When a syringe pump's lines hang below the bench, the liquid's weight draws the plungers in. This part traps the plunger flanges against the pusher so that they can't move ahead of it.

Datum: x runs back from the pusher's front face, y from its middle, z up from the deck.

- **Pusher:** 25 mm deep, top at z 51. Above z 38 its sides lie at y ±55, with the front edges relieved 1 mm deep for 1.5 mm. Each side has an M4 thread at x 7.5, z 45, for a thumb screw.
- **Plungers:** at y ±32, axes from z 23.4 (7 mm barrel) to z 48.2 (42 mm barrel). They drop in from above. Flanges are 1 to 5 mm thick; the gap must adjust from 0.5 to 6.5 mm.
- **In front of the pusher:** a 9.5 mm screw at y 0, z 25.5, and 16 mm collars at y ±47.5, z 11.5. The part goes on from above with these in place.

Design pull: 50 N on one plunger, as low as z 16. Ethanol wipes. 400 a year.

A flat plate with two bent ears does this job: the plate holds the flanges and the ears slide along the pusher. It is laser cut from 2 mm S355, bent and given a black zinc coat.

Each ear has a 10 × 4.5 mm slot, which gives an M4 thumb screw the 6 mm of adjustment. The ears clear the pusher by 0.15 mm a side, so the plate slides without skewing much.

Two 60° notches, open at the top, take the plunger stems. A notch widens with height, as the stems do: it lets a disc of about 7.5 mm through at the smallest barrel's axis and 32 mm at the largest. Flanges wider than that are caught.

A 12 mm slot and two corner cut-outs, all open below, clear the screw and collars and let the plate drop on from above.

Reliefs under the ears keep the bends from tearing. Level with the ears' lower edge, at z 39, they leave a neck 6.4 mm wide beside each notch. If one neck took the whole bending load there, it would see 50 × 23 / (6.4 × 2² / 6) = 270 MPa, hence S355 and not a soft sheet.

The model, in FreeCAD:

```python
"""Plunger plate. Origin: at deck height, in the middle of the face that traps the plunger flanges."""

from math import radians, tan
import FreeCAD as App
import Part
from FreeCAD import Vector

PLATE_T = 2
M4_CLEAR = 4.5
BACK = -57
VEE_Y = 32
DRIVE_H = 51
ROD_Y = 47.5
ROD_Z = 11.5
SCREW_Z = 25.5
EAR_STEP = 2
EAR_H, EAR_L, EAR_PLAY, EAR_R, THUMB_AT = 12, 26.5, 0.15, 2, (7.5, 45)
PLATE_LOW, PLATE_GAP, PLATE_SHUT, PLATE_OPEN = 4.5, 1.5, -1, 5  # it traps plunger flanges 0.5 to 6.5 thick
EAR_Y = -BACK - EAR_STEP + EAR_PLAY + PLATE_T
EAR_SLOT_AT, EAR_SLOT_L = PLATE_GAP + THUMB_AT[0] + (PLATE_SHUT + PLATE_OPEN) / 2, PLATE_OPEN - PLATE_SHUT + 4
NOTCH_DEPTH, NOTCH_ANGLE, NOTCH_R, ARCH_R, ARCH_IN, SCREW_SLOT_W, RELIEF = 35, 60, 1, 9, 10, 12, 3.5


def notch():
    """For a plunger's stem; its mouth lies on z = 0."""
    half = NOTCH_DEPTH * tan(radians(NOTCH_ANGLE / 2))
    tip = Vector(0, 0, -NOTCH_DEPTH)
    outline = Part.makePolygon([tip, Vector(0, half, 0), Vector(0, -half, 0), tip])
    vee = Part.Face(outline).extrude(Vector(-PLATE_T, 0, 0))
    return vee.makeFillet(NOTCH_R, [e for e in vee.Edges if e.CenterOfMass.z < -NOTCH_DEPTH + 0.01])


def ear_block(x, half_width, radius):
    """Block as high as the ears, with its two upright edges at x rounded."""
    block = Part.makeBox(EAR_L, 2 * half_width, EAR_H, Vector(x, -half_width, ear_low))
    corners = [e for e in block.Edges if abs(e.CenterOfMass.x - x) < 0.01 and abs(e.CenterOfMass.y) > 1]
    return block.makeFillet(radius, corners)


def slot(start, end, width, depth):
    """Slot with its end arcs centred on start and end, extruded by the vector depth."""
    along = (end - start).normalize() * (width / 2)
    side = along.cross(depth).normalize() * (width / 2)
    outline = [
        Part.LineSegment(start + side, end + side),
        Part.Arc(end + side, end + along, end - side),
        Part.LineSegment(end - side, start - side),
        Part.Arc(start - side, start - along, start + side),
    ]
    return Part.Face(Part.Wire([g.toShape() for g in outline])).extrude(depth)


inside, ear_low, vee = EAR_Y - PLATE_T, DRIVE_H - EAR_H, notch()

# the ears
ears = ear_block(-PLATE_T, EAR_Y, EAR_R + PLATE_T).cut(ear_block(0, inside, EAR_R))

wide = Part.makeBox(PLATE_T, -2 * BACK, ear_low - RELIEF - PLATE_LOW, Vector(-PLATE_T, BACK, PLATE_LOW))
tall = Part.makeBox(
    PLATE_T, 2 * (inside - RELIEF), ear_low - PLATE_LOW, Vector(-PLATE_T, RELIEF - inside, PLATE_LOW)
)
plate = ears.multiFuse([wide, tall]).removeSplitter()

# clears the collars
arch = Part.makeBox(
    PLATE_T, 4 * ARCH_IN, 2 * (ROD_Z + ARCH_R), Vector(-PLATE_T, ROD_Y - ARCH_IN, -ROD_Z - ARCH_R)
)
arch = arch.makeFillet(ARCH_R, [e for e in arch.Edges if e.Length < PLATE_T + 0.01])

screw_slot = slot(Vector(0, 0, -SCREW_Z), Vector(0, 0, SCREW_Z), SCREW_SLOT_W, Vector(-PLATE_T, 0, 0))

reach = (EAR_SLOT_L - M4_CLEAR) / 2
ear_slot = slot(
    Vector(EAR_SLOT_AT - reach, 2 * BACK, THUMB_AT[1]),
    Vector(EAR_SLOT_AT + reach, 2 * BACK, THUMB_AT[1]),
    M4_CLEAR,
    Vector(0, -4 * BACK, 0),
)

for cutter in (
    vee.translated(Vector(0, -VEE_Y, DRIVE_H)),
    vee.translated(Vector(0, VEE_Y, DRIVE_H)),
    arch,
    arch.mirror(Vector(0, 0, 0), Vector(0, 1, 0)),
    screw_slot,
    ear_slot,
):
    plate = plate.cut(cutter)

result = plate.removeSplitter()
Part.show(result)
```
